- At each end of a driverless carrier, holds the rubber contact edge that stops the machine, and ties the end beam to two corner sockets.
- Datum: middle of the end beam, its inner face and top edge; x across, y outward, z up.
- Beam: 5 thick, 1,219 long. Sockets: 60 square, centred at x ±560, y 35, tops at z 0. A 50.8 square leg may rise out of each.
- Contact edge: 36 high, its back at y 75, centre at z 36. M5 screws at x -597, -420, -312, -212, -40, 40, 240, 420 and 597.
- The edge's lead leaves its back at x -152; cables drop through a 34 mm grommet at x -152, y 37.
- Push: 500 N on any 100 mm of the edge.
- Outdoors; 400 a year.

A shelf to weld onto beam and sockets and an upright face for the rubber edge make an L. One fold in a 4 mm sheet of S235 gives both: 1,219 mm long, 75 deep and 56 high.

The push acts 32 mm above the shelf: 500 x 32 over 100 x 4² / 6 gives 60 MPa at the fold. Where a notch for a leg takes 52.8 of those 100 mm, the 47.2 mm of shelf left see 127 MPa. S235 yields at 235, so the upright needs no gussets.

Two notches, 52.8 mm wide and open toward the beam, leave 1 mm beside each leg. They end short of the fold, so the upright runs through unbroken. But only 5.6 mm of flat shelf is left there, too little for the press brake's die to bear on, so the notches are cut after folding. A 6 mm cutter leaves their 3 mm corners, and works from below, where the upright is out of its way.

The screw holes are 6 mm for M5, since the edge's threads and a long folded sheet never agree exactly. A 10 mm hole passes the edge's lead, and the 34 mm hole takes the grommet. Nothing else passes through the upright, so it has no other cuts.

It is powder coated after welding.

CAD program (CadQuery, mm):

```python
"""Bumper rail, drawn where it sits on the carrier: the brief's datum is at x 0, y 635, z 574."""

import cadquery as cq

PLATE = 5
DECK_W = 1219
DECK_L = 1270
DECK_Z = 578
RAIL_T = 4
RAIL_Y = 710
RAIL_TOP = 630
EDGE_Z = 610
BEAM_Y, BEAM_TOP = DECK_L / 2, DECK_Z - RAIL_T
BEAM_FACE, RAIL_BACK = BEAM_Y + PLATE, RAIL_Y - RAIL_T
CORNER = 60
CORNER_Y = BEAM_FACE + CORNER / 2
CABLE_HOLE = (-152, 672)
CABLE_HOLE_D = 34
STOP_X = -262
STOP_PITCH = 100
UPSTAND_PITCH = 80
ARCH = 50.8
ARCH_X = 560
CLEAR = {3: 3.4, 4: 4.5, 5: 5.5, 6: 6.6, 8: 9, 10: 11, 12: 13.5, 16: 16.5}
SIDES = (1, -1)

EDGE_SCREWS = [(x, EDGE_Z) for x in (-597, -420, 240, 420, 597)]
UPSTAND_SCREWS = [(i * UPSTAND_PITCH / 2, EDGE_Z) for i in SIDES]
STOP_PLATE_SCREWS = [(STOP_X + i * STOP_PITCH / 2, EDGE_Z) for i in SIDES]

y = RAIL_Y - 2 * RAIL_T
rail = (
    cq.Workplane("YZ")
    .moveTo(BEAM_Y, BEAM_TOP)
    .lineTo(y, BEAM_TOP)
    .tangentArcPoint((RAIL_Y, DECK_Z + RAIL_T), relative=False)
    .lineTo(RAIL_Y, RAIL_TOP)
    .lineTo(RAIL_BACK, RAIL_TOP)
    .lineTo(RAIL_BACK, DECK_Z + RAIL_T)
    .tangentArcPoint((y, DECK_Z), relative=False)
    .lineTo(BEAM_Y, DECK_Z)
    .close()
    .extrude(DECK_W / 2, both=True)
    .edges("|Y")
    .edges(">Z")
    .fillet(4)
)

# the arch's legs pass here; cut after folding
arch_legs = (
    cq.Workplane("XY", origin=(0, BEAM_Y, BEAM_TOP))
    .pushPoints([(i * ARCH_X, 0) for i in SIDES])
    .rect(ARCH + 2, 2 * (CORNER_Y - BEAM_Y) + ARCH + 2)
    .extrude(RAIL_T)
    .edges("|Z")
    .fillet(3)
)
cable_hole = (
    cq.Workplane("XY", origin=(0, 0, BEAM_TOP))
    .center(*CABLE_HOLE)
    .circle(CABLE_HOLE_D / 2)
    .extrude(RAIL_T)
)

upright = cq.Workplane("XZ", origin=(0, RAIL_Y, 0))
screw_holes = (
    upright.pushPoints(EDGE_SCREWS + UPSTAND_SCREWS + STOP_PLATE_SCREWS)
    .circle((CLEAR[5] + 0.5) / 2)
    .extrude(RAIL_T)
)
middle_hole = upright.pushPoints([(CABLE_HOLE[0], EDGE_Z)]).circle(10 / 2).extrude(RAIL_T)

result = rail.cut(arch_legs).cut(cable_hole).cut(screw_holes).cut(middle_hole)
```
